Joins the round collar of a pipette to the flat front of its holder on a robot's wrist, and keeps the pipette upright.

- Datum: the holder's front face, x pointing away from it.
- Holder: an upright rib on this face, 9 mm wide at its foot and 2 mm high, with flanks at 45°.
- Collar: 18.5 mm across, upright, its axis at x = 16.5. One M3 screw runs from the holder through this part into the collar.
- Load: 10 N up or down along the pipette, so 165 N mm at the holder's face.
- The pipette must stay plumb for years, also if the screw's tension fades.
- Indoors, at 15 to 30 °C.
- 20 a year.

A flat joint under one screw could swing, so both faces have to locate. I print a small PLA block, 12 mm wide and 11 mm high, with a groove on one side and a saddle on the other.

The groove has the rib's 45° flanks, but its bottom stays 0.2 mm clear of the rib, and the block's back stands 0.2 mm off the holder. Only the flanks touch, so the screw centres the block and it can't rock on a high spot.

The saddle is cut to 18.52 mm and holds the collar over the block's full width. Between groove and saddle 5 mm of solid plastic takes the screw's pull.

PLA creeps under a steady load, so I don't rely on the screw alone. Both faces are bonded while it draws them home, and the glue then holds the 165 N mm. The screw hole is 3.4 mm, plain clearance.

CAD program (CadQuery, mm):

```python
"""Collar adapter. Its groove and its saddle are bonded as the screw draws them home, so that the pipette stays plumb when the print creeps."""

import cadquery as cq

CLEAR = {2: 2.4, 2.5: 2.9, 3: 3.4, 4: 4.5, 5: 5.5}
LOCATE = 0.02  # play of a bonded bore
WRIST_FRONT = 44
HOLDER_L = 35.5
PIPETTE_X = 96
COLLAR_D = 18.5
ADAPTER_W, ADAPTER_H, ADAPTER_REACH = 12, 11, 11
RIB_W, RIB_RISE, RIB_GAP = 9, 2, 0.2  # an upright V-rib on the holder keeps the adapter plumb; only its flanks bear


def v_rib(rise):
    """In plan, from the holder's front at x = 0."""
    return [(0, -RIB_W / 2), (rise, rise - RIB_W / 2), (rise, RIB_W / 2 - rise), (0, RIB_W / 2)]


groove = cq.Workplane("XY").polyline(v_rib(RIB_RISE + RIB_GAP)).close().extrude(ADAPTER_H, both=True)
saddle = (
    cq.Workplane("XY")
    .center(PIPETTE_X - WRIST_FRONT - HOLDER_L, 0)
    .circle((COLLAR_D + LOCATE) / 2)
    .extrude(ADAPTER_H, both=True)
)
screw_hole = cq.Workplane("YZ").circle(CLEAR[3] / 2).extrude(ADAPTER_REACH)

adapter = (
    cq.Workplane("XY", origin=(RIB_GAP, 0, 0))
    .box(ADAPTER_REACH - RIB_GAP, ADAPTER_W, ADAPTER_H, centered=(False, True, True))
    .cut(groove)
    .cut(saddle)
    .cut(screw_hole)
)

result = adapter
```
